A toothed sector throws the nylon contact slide of a fuse switch 26 mm to the left and back, and this piece gives the slide its teeth; 3,000 a year. From the sector's axis (x right, y rearward), with the slide at its right end, the slide's front face is at y 102 and its rear face at 116, where a fixed sleeve passes 0.4 mm behind; the slide can be moulded to suit from x −17.5 to 74, in a beam 14 mm high. The sector is 8 mm thick, with seven teeth of module 2.5, 20 degrees pressure angle and 80 mm pitch radius, and its middle tooth points straight back at mid-stroke; it strikes suddenly, with 425 N from the spring and up to 1,030 N if a contact has welded.

Steel teeth have to pass a blow into glass-filled nylon, so the joint matters as much as the teeth. Three tongues, 14 mm wide and 8 mm thick, reach 13 mm into the slide. Together they offer 3 × 8 × 13 = 312 mm², so even 1,030 N presses with only 3.3 MPa on average. But it acts on the pitch line, 28.5 mm ahead of the tongues' middle, and tilts the rack. If the tongues' flanks took all of that, their ends would press with another 1,030 × 28.5 / (3 × 8 × 13² / 6) = 43 MPa, 47 MPa in all; that is about half of what moist glass-filled nylon stands, and the slide's front face behind the teeth relieves them. They are 0.1 mm wider than their slots and hold by the press fit. They end 1 mm inside the rear face, clear of the sleeve.

Eight teeth stand on the pitch line at y 80, centred at x 13, half the stroke, so the sector's middle tooth falls into the middle gap halfway. Each tooth is 0.4 mm thinner than nominal, which gives laser-cut flanks the play they need. At the root, 1,030 × 5.6 / 45 = 128 MPa is moderate for S355.

The plate is 8 mm thick like the sector, which leaves nylon above and below the tongues in the 14 mm beam. Teeth and tongues come from one laser cut. Beyond the teeth the body tapers to 8 mm at the last tongue.

The model, in OpenSCAD:

```openscad
// Rack, with the slide at its right end. The sector's axis stands at PIVOT, not at the origin; z is up.

$fn = 96;

PLAY = 0.3;
PIVOT = [108, 55];
STROKE = 26;
SIDE_Z = [113, 175];
DRIVE_T = 4;
SLIDE_Y = [157, 171];
TONGUES_X = [101, 137, 172];
TONGUE_W = 14;
MODULE = 2.5;
SECTOR_R = 80;
SECTOR_T = 8;
SECTOR_TEETH = 7;
BACKLASH = 0.4;
PRESSURE_ANGLE = 20;
SLIDE_MID = (SLIDE_Y[0] + SLIDE_Y[1]) / 2;
DRIVE_Z = SIDE_Z[0] + PLAY;
SECTOR_Z = DRIVE_Z + DRIVE_T + 0.2;
RACK_TEETH = [for (i = [0 : SECTOR_TEETH]) PIVOT[0] + STROKE / 2 + PI * MODULE * (i - SECTOR_TEETH / 2)];
RACK_X = TONGUES_X[2] + TONGUE_W / 2;
RACK_LINE = PIVOT[1] + SECTOR_R;

function half(depth) = (PI * MODULE / 2 - BACKLASH) / 2 + depth * tan(PRESSURE_ANGLE);

root = 1.25 * MODULE;
tip = -MODULE;
tooth = [
    [-half(root), RACK_LINE + root],
    [-half(tip), RACK_LINE + tip],
    [half(tip), RACK_LINE + tip],
    [half(root), RACK_LINE + root]
];
teeth = [for (x = RACK_TEETH, p = tooth) [x + p[0], p[1]]];

module rack() {
    translate([0, 0, SECTOR_Z])
        linear_extrude(SECTOR_T)
            union() {
                polygon(concat(teeth, [
                    [RACK_X, SLIDE_Y[0] - 8],
                    [RACK_X, SLIDE_Y[0]],
                    [teeth[0][0], SLIDE_Y[0]]
                ]));
                for (x = TONGUES_X)
                    translate([x, SLIDE_MID - 1])
                        square([TONGUE_W, SLIDE_Y[1] - SLIDE_Y[0]], center = true);
            }
}

rack();
```
